The fixed half of a folding drone arm's hinge. Datum: centre of the mounting face; x outward along the open arm, y toward the side it folds to, z along the fold axis.

- Frame: four M5 screws at (y, z) = (20, ±15) and (−26.5, ±18); cables pass along x through a rubber bush in the frame, whose collar is 24 mm across and 5.5 mm high.
- Pivot: 8 mm shoulder bolt at x = 38, y = 24, with 55 mm of shoulder.
- Moving half: 43.8 mm high, 45.8 mm over its bush flanges (15 mm across); swings 113°. Its stop face comes to x = 60.
- Two rubber pads, 5.4 × 19 mm, 1.7 mm thick when squeezed, lie against that face at y = −16.7, z = ±13.
- Lock link: 6 mm hexagon along x, on an 8 mm pin, 18 mm long, at x = 54, y = −28; pulls up to 930 N.
- Thrust: 150 N along z, 467 mm beyond the pivot.
- Used on left and right arms; 16,000 a year, outdoors.

Thrust puts 150 × 0.467 = 70 N·m on the pivot, so the root is a fork with its cheeks as far apart as the bolt allows. The cheeks are 4.5 mm thick with middles 50.5 mm apart. Each takes 1.4 kN, which is 39 MPa on the 8 mm bolt.

At 16,000 a year I die-cast it in A380 and mill only what must fit. A 14 mm cutter opens the fork to 46 mm, 0.1 mm clear of each bush flange. The pivot and link-pin holes are bored.

Beside the fork stands a stop wall for the rubber pads, set back 1.7 mm from the moving half's face. Behind it, two ribs with a slot between them carry the link's pin close to the pull. They are about 6 mm thick there, so 930 N bears with 10 MPa.

The shape is symmetrical about z = 0. Turned over, the same casting serves the other side.

CAD program (FreeCAD, mm):

```python
"""Hinge root. Flange, two cheeks for the pivot, and a slotted stop wall whose ribs carry the link's pin."""

import FreeCAD as App
import Part
from FreeCAD import Vector
from math import radians, sin, tan

SIDES = (-1, 1)
DRAFT = 1
CLEAR = {3: 3.4, 4: 4.5, 5: 5.5}  # ISO 273 clearance holes
PIVOT = (38, 24)
PIVOT_D = 8
MOUTH = 60
ROOT_HALF, ROOT_FLANGE, FORK_HALF, FORK_FROM = 27.5, 5, 23, 27
FORK_CUTTER, FORK_END = 14, -5
ROOT_SCREWS = [(y, s * z) for y, z in ((20, 15), (-26.5, 18)) for s in SIDES]
LINK_PIN = (54, -28)
PIN_HOLE = 8.1
GASKET_SQUEEZED = 1.7

ALONG_X = Vector(1, 0, 0)
ALONG_Z = Vector(0, 0, 1)


def slope(angle):
    return tan(radians(angle))


def across_x(x):
    """The YZ plane at x, with its own x along y."""
    return App.Placement(Vector(x, 0, 0), App.Rotation(Vector(1, 1, 1), 120))


def across_z(z):
    """The XY plane at z."""
    return App.Placement(Vector(0, 0, z), App.Rotation())


def outline(corners, plane):
    """A closed wire on a plane; a third number rounds that corner."""
    points = [Vector(c[0], c[1], 0) for c in corners]
    bends = []
    for i, corner in enumerate(corners):
        point = points[i]
        if len(corner) < 3:
            bends.append((point, None, point))
            continue
        radius = corner[2]
        back = (points[i - 1] - point).normalize()
        ahead = (points[(i + 1) % len(points)] - point).normalize()
        half = back.getAngle(ahead) / 2
        reach = radius / tan(half)
        middle = point + (back + ahead).normalize() * (radius / sin(half) - radius)
        bends.append((point + back * reach, middle, point + ahead * reach))
    edges = []
    for i, (start, middle, end) in enumerate(bends):
        if middle is not None:
            edges.append(Part.Arc(start, middle, end).toShape())
        edges.append(Part.LineSegment(end, bends[(i + 1) % len(bends)][0]).toShape())
    wire = Part.Wire(edges)
    wire.Placement = plane
    return wire


def panel(x0, x1, y0, y1, radius, plane):
    """A rectangle between limits, with round corners."""
    return outline([(x, y, radius) if radius else (x, y) for x, y in ((x0, y0), (x1, y0), (x1, y1), (x0, y1))], plane)


def bore(d, start, long, way=ALONG_Z, draft=0):
    """A cutter for a round hole, d across at its start, that narrows by its draft."""
    if draft:
        return Part.makeCone(d / 2, d / 2 - long * slope(draft), long, Vector(*start), way)
    return Part.makeCylinder(d / 2, long, Vector(*start), way)


cast = False

lean = (MOUTH - ROOT_FLANGE) * slope(DRAFT)
profile = outline([(0, LINK_PIN[1] - 7.5), (MOUTH, LINK_PIN[1] - 6.5, 5), (MOUTH, -8, 3), (PIVOT[0] + 7, 33, 10), (0, 34)], across_z(-ROOT_HALF))
part = Part.Face(profile).extrude(Vector(0, 0, 2 * ROOT_HALF))

for y0, y1, z0, z1, radius in ((-13, 60, -22, 22, 2), (-60, 0, -2.4, 2.4, 0), (-60, -20.5, 10.2, 60, 2), (-60, -20.5, -60, -10.2, 2)):
    floor = panel(y0, y1, z0, z1, radius - lean if radius else 0, across_x(ROOT_FLANGE))
    mouth = panel(y0 - lean, y1 + lean, z0 - lean, z1 + lean, radius, across_x(MOUTH))
    part = part.cut(Part.makeLoft([floor, mouth], True, True))

part = part.cut(Part.makeBox(GASKET_SQUEEZED + 1, 20, 2 * ROOT_HALF, Vector(MOUTH - GASKET_SQUEEZED, -20, -ROOT_HALF)))
part = part.cut(bore(25, (0, 0, 0), ROOT_FLANGE, ALONG_X, -3))
for y, z in ROOT_SCREWS:
    part = part.cut(bore(CLEAR[5], (0, y, z), ROOT_FLANGE, ALONG_X, -2))

if not cast:
    fork = panel(FORK_END - FORK_CUTTER / 2, 60, -FORK_HALF, FORK_HALF, FORK_CUTTER / 2, across_x(FORK_FROM))
    part = part.cut(Part.Face(fork).extrude(Vector(MOUTH, 0, 0)))
    part = part.cut(bore(PIVOT_D + 0.03, (*PIVOT, -ROOT_HALF), 2 * ROOT_HALF))
    part = part.cut(bore(PIN_HOLE, (*LINK_PIN, -ROOT_HALF), 2 * ROOT_HALF))

result = part.removeSplitter()
Part.show(result)
```
